This piece carries a 3.7 kg servo motor on its machine and holds the front bearing. 500 a year, indoors.

Datum: the machine's mounting face, z = 0, positive into the motor; angles from straight down.
- Machine: 73.03 mm pilot, 3.2 mm proud; four M5 screws on a 98.43 mm circle at 45, 135, 225 and 315 degrees.
- Bearing 6202 (35 × 11), front face at z = 0, locked both ways. A shaft circlip 21.5 mm across turns just ahead of it.
- Steel tube behind, its end at z = 9.5, with a 70 mm register 3.5 deep.
- Two M5 × 100 cap screws at radius 31, 8 and 172 degrees, heads behind the pilot's front. Their thread starts at z = 95.5 and is 11 deep.
- A 3 × 8 dowel at radius 38.1, 90 degrees, half of it in the tube.

The armature turns from z = 16.6. Stay within 120 mm across. Loads: 120 N on the bearing, 4.2 N m.

Bearing and tube must share one axis, so I turn the piece from 6061-T6 bar and cut the spigot and bearing seat in one chucking. The pilot follows, and the holes are milled.

The seat is 34.98 mm for a light press. A lip with a 29 mm hole stops the bearing in front and clears the shaft's circlip. Behind it, a 37 mm groove takes a bore circlip. The 44 mm hub leaves 3.5 mm of wall outside that groove and ends at z = 16, short of the armature.

The spigot is 69.94 mm and 3 mm long, so the tube's end face seats before the spigot bottoms. The 107 mm rim leaves 1.5 mm outside the mounting holes.

Counterbores 7 mm deep put the long screws' heads 2 mm below the pilot's front and their tips 8.3 mm into the thread. The dowel hole is 2.98 mm, a press fit.

The part in FreeCAD (millimetres):

```python
"""Flange."""

import math
import FreeCAD as App
import Part
from FreeCAD import Vector

EDGE = 0.3  # broken edge
LEAD_IN = 0.5  # chamfer of pilot, spigot, hub and bearing seat
SLIP = 0.06  # play of a spigot in the tube
CLEARANCE = {3: 3.4, 4: 4.5, 5: 5.5}
FLANGE_D, FLANGE_T = 107, 9.5
PILOT_D, PILOT_H = 73.03, 3.2
MOUNT_CIRCLE, MOUNT_HOLE, MOUNT_ANGLES = 98.43, 5.5, (45, 135, 225, 315)  # M5 cap screws seat inside the rim; the pilot takes the shear
SPIGOT_H = 3  # length of the spigot in the tube
HUB_D, HUB_END, LIP_D = 44, 16, 29  # front bearing hub and its lip
BOLT_M = 5
BOLT_R = 31
BOLT_ANGLES = (8, 172)
BOLT_SINK_D, BOLT_SINK, BOLT_SINK_EDGE = 9, 7, 0.2
DOWEL_L = 8
DOWEL_R = 38.1
DOWEL_ANGLE = 90
DOWEL_HOLE = 2.98
REGISTER_D = 70
FRONT = dict(name="6202", bore=15, outside=35, width=11, z=0)
SEAT_UNDER = 0.02
BORE_CLIP = dict(t=1.5, groove=37, slot=1.6, lug=5.4, back=3.4, hole=2.5, gap=6.8)  # DIN 472 35 x 1.5
FLANGE_FRONT = [(LIP_D, -PILOT_H, EDGE), (PILOT_D, -PILOT_H, LEAD_IN), (PILOT_D, 0), (FLANGE_D, 0, EDGE)]
FLANGE_BACK = [
    (FLANGE_D, FLANGE_T, EDGE), (REGISTER_D - SLIP, FLANGE_T), (REGISTER_D - SLIP, FLANGE_T + SPIGOT_H, LEAD_IN),
    (HUB_D, FLANGE_T + SPIGOT_H), (HUB_D, HUB_END, LEAD_IN)]
FLANGE_BORE = [
    (FRONT["outside"] - SEAT_UNDER, HUB_END, LEAD_IN), (FRONT["outside"] - SEAT_UNDER, FRONT["z"]), (LIP_D, FRONT["z"])]


def polar(radius, angle):
    return radius * math.cos(math.radians(angle)), radius * math.sin(math.radians(angle))


def ring_of(radius, angles, z=0):
    return [Vector(*polar(radius, angle), z) for angle in angles]


def chamfered(corners):
    """The (diameter, z) points of a closed outline, with its chamfers cut."""
    points = []
    for k, (d, z, *size) in enumerate(corners):
        if not size:
            points.append((d, z))
            continue
        for other in (corners[k - 1], corners[(k + 1) % len(corners)]):
            share = size[0] / math.hypot((other[0] - d) / 2, other[1] - z)
            points.append((d + (other[0] - d) * share, z + (other[1] - z) * share))
    return points


def half_section(corners):
    points = [Vector(d / 2, 0, z) for d, z in chamfered(corners)]
    return Part.Face(Part.makePolygon(points + points[:1]))


flange = half_section(FLANGE_FRONT + FLANGE_BACK + FLANGE_BORE).revolve(Vector(0, 0, 0), Vector(0, 0, 1), 360)
flange = flange.cut(Part.makeCylinder(
    BORE_CLIP["groove"] / 2, BORE_CLIP["slot"], Vector(0, 0, FRONT["z"] + FRONT["width"])))

for p in ring_of(MOUNT_CIRCLE / 2, MOUNT_ANGLES, -1):
    flange = flange.cut(Part.makeCylinder(MOUNT_HOLE / 2, FLANGE_T + 2, p))
flange = flange.makeChamfer(EDGE, [
    e for e in flange.Edges
    if isinstance(e.Curve, Part.Circle) and abs(e.Curve.Radius - MOUNT_HOLE / 2) < 1e-4])

for p in ring_of(BOLT_R, BOLT_ANGLES, -PILOT_H):
    flange = flange.cut(Part.makeCylinder(BOLT_SINK_D / 2, BOLT_SINK, p))
    flange = flange.cut(Part.makeCylinder(CLEARANCE[BOLT_M] / 2, PILOT_H + HUB_END, p))
flange = flange.makeChamfer(BOLT_SINK_EDGE, [
    e for e in flange.Edges
    if isinstance(e.Curve, Part.Circle) and abs(e.Curve.Radius - BOLT_SINK_D / 2) < 1e-4
    and abs(e.Curve.Center.z + PILOT_H) < 1e-4])

dowel_depth = DOWEL_L / 2 + 1
flange = flange.cut(Part.makeCylinder(
    DOWEL_HOLE / 2, dowel_depth, Vector(*polar(DOWEL_R, DOWEL_ANGLE), FLANGE_T - dowel_depth)))

result = flange
Part.show(result)
```
